Six shaft ends in a wafer lapping machine each need a retaining piece that keeps a keyed hub or pulley from walking off. I want one part for all six.

Measure from the shaft's axis and the hub's end face. Three shafts are 35 mm and three are 28 mm. Each ends about 2 mm below the hub's face. The hub bores open to 37 and 30 mm at their chamfers, and the keyways reach out to radius 20.8 and 17.3 mm. The smallest hub face is 53.9 mm across. One central M10 screw holds the part, with a wedge-lock washer pair of 16.6 mm under its head.

Keys carry the torque, so allow 500 N axially. One of the six sits in abrasive slurry, and there the part may stand no more than 6 mm above the hub. Yearly need: 150.

One disc has to suit the larger shaft and the smallest hub face. At 44 mm diameter it overlaps the 37 mm bore mouth by 3.5 mm all round, covers the keyway's end at radius 20.8 mm, and stays inside the 53.9 mm face. The hole is 11 mm, the normal clearance for M10.

It spans the recessed shaft end like a small plate held at its rim. At 4 mm thick, 500 N bends it to about 2 × 500 / 4² = 63 MPa, which 304 carries easily. A full M10 preload would dish it into the 2 mm gap, so the screw is tightened to only 3 N m. That gives about 3000 / (0.2 × 10) = 1500 N, three times the axial load, and bends the disc to about 2 × 1500 / 4² = 188 MPa, just under 304's yield of some 205 MPa. At so light a preload, medium thread locker backs up the wedge-lock washers.

A flat disc with one hole is laser-cut from sheet. Tumbling takes off the burr. Stainless steel, passivated, suits the one place in slurry, and a single stock part then serves everywhere.

The model, in build123d:

```python
"""End washer."""

from collections import namedtuple
from build123d import *

Metric = namedtuple("Metric", "pitch clear head counterbore key")
METRIC = {3: Metric(0.5, 3.4, 5.5, 6.5, 2.5), 4: Metric(0.7, 4.5, 7, 8, 3), 5: Metric(0.8, 5.5, 8.5, 10, 4),
          6: Metric(1, 6.6, 10, 11, 5), 8: Metric(1.25, 9, 13, 15, 6), 10: Metric(1.5, 11, 16, 18, 8),
          12: Metric(1.75, 13.5, 18, 20, 10), 16: Metric(2, 17.5, 24, 26, 14), 20: Metric(2.5, 22, 30, 33, 17)}
WASHER_D, WASHER_T = 44, 4


def level(z):
    return Pos(0, 0, z)


def raised(frames, z):
    return [frame * level(z) for frame in frames]


LOW = (Align.CENTER, Align.CENTER, Align.MIN)
CUT = Mode.SUBTRACT


def disc(d, start, end, mode=Mode.ADD, at=(Location(),)):
    with Locations(*raised(at, start)):
        Cylinder(d / 2, end - start, align=LOW, mode=mode)


def bore(d, start, end, at=(Location(),)):
    disc(d, start, end, CUT, at)


with BuildPart() as washer:
    disc(WASHER_D, 0, WASHER_T)
    bore(METRIC[10].clear, 0, WASHER_T)

result = washer.part
```
